A handler's fuel tank hangs beside the frame. This part forms its front wall, floor and rear wall; 300 a year.

Datum: the tank's lower front edge, with x rearward and z up, in mm.
- Flat plates close the two sides, 666 apart. A 3 mm lid closes the top, with its upper face at z = 305.
- The oil tank behind starts at x = 980 at floor level and leans back 32 degrees from the vertical. The tanks must not touch.
- Filler neck, 60 mm: in the front wall, z = 250, 200 from the middle towards the frame.
- Drain boss, 28 mm: in the floor, x = 865, in the middle.
- The tank must hold 130 litres below the filler opening.
- It must stay tight under vibration, stones and washing.

One bent sheet can make all three walls, so the lower front and rear edges have no welds to leak. I use 3 mm S235, laser-cut with both holes and bent twice. It welds easily, and it is stiff enough for stones. Both bends have an 8 mm outside radius.

The floor is 965 mm long. The rear wall leans 32 degrees like its neighbour, which keeps an even gap of 15 mm, measured level, and uses the room above the slope. A vertical wall would waste that wedge.

The filler's lower edge is at z = 220. Below it the tank is about 217 mm deep inside, 1,030 mm long on average and 666 mm wide: some 148 litres. The space above stays empty, which is the price of a filler in the front wall.

The front wall ends 3 mm below the top, so the lid rests on it and is welded from outside. The rear wall also stops short, to clear the lid.

The model, in CadQuery:

```python
"""Fuel tank bottom.

The brief's datum, the tank's lower front edge, lies at x = 820, z = 465 here.
y = 0 is the middle of the tank; +y points to the frame.
"""

from math import cos, radians, sin, tan
import cadquery as cq

FRAME_IN = 300
FRAME_T = 25
FRAME_OUT = FRAME_IN + FRAME_T
BELLY_Z = 465
TANK_T, TANK_BACK_T, FUEL_Y, FUEL_X, FUEL_TOP = 3, 6, 1000, 820, 770
LEAN = radians(32)
TANK_LEAN = tan(LEAN)
FUEL_END = 1785
DRAIN, DRAIN_D = (FUEL_END - 100, 0), 28  # in the floor of the fuel tank
FUEL_FILLER = (200, 715)
FILLER_D = 60


def leaning(x, z):
    return x + (z - BELLY_Z) * TANK_LEAN, z


FUEL_W = FUEL_Y - FRAME_OUT - TANK_T - TANK_BACK_T

# The leaning wall stops 5.5 short of the top, cut square to its slope
top_x, top_z = leaning(FUEL_END, FUEL_TOP)
end_x, end_z = top_x - 5.5 * sin(LEAN), top_z - 5.5 * cos(LEAN)
floor_z = BELLY_Z + TANK_T

shell = (
    cq.Workplane("XZ")
    .polyline([
        (FUEL_X, FUEL_TOP - TANK_T),
        (FUEL_X, BELLY_Z),
        (FUEL_END, BELLY_Z),
        (end_x, end_z),
        (end_x - TANK_T * cos(LEAN), end_z + TANK_T * sin(LEAN)),
        (leaning(FUEL_END, floor_z)[0] - TANK_T / cos(LEAN), floor_z),
        (FUEL_X + TANK_T, floor_z),
        (FUEL_X + TANK_T, FUEL_TOP - TANK_T),
    ])
    .close()
    .extrude(FUEL_W / 2, both=True)
)

# Bends: 8 outside, 8 less the sheet inside
shell = shell.edges("|Y").filter(lambda e: abs(e.Center().z - floor_z) < 0.1).fillet(8 - TANK_T)
shell = shell.edges("|Y").filter(lambda e: abs(e.Center().z - BELLY_Z) < 0.1).fillet(8)

filler = (
    cq.Workplane("YZ", origin=(FUEL_X, 0, 0))
    .moveTo(*FUEL_FILLER)
    .circle(FILLER_D / 2)
    .extrude(10, both=True)
)
drain = (
    cq.Workplane("XY", origin=(0, 0, BELLY_Z))
    .moveTo(*DRAIN)
    .circle(DRAIN_D / 2)
    .extrude(10, both=True)
)

result = shell.cut(filler).cut(drain)
```
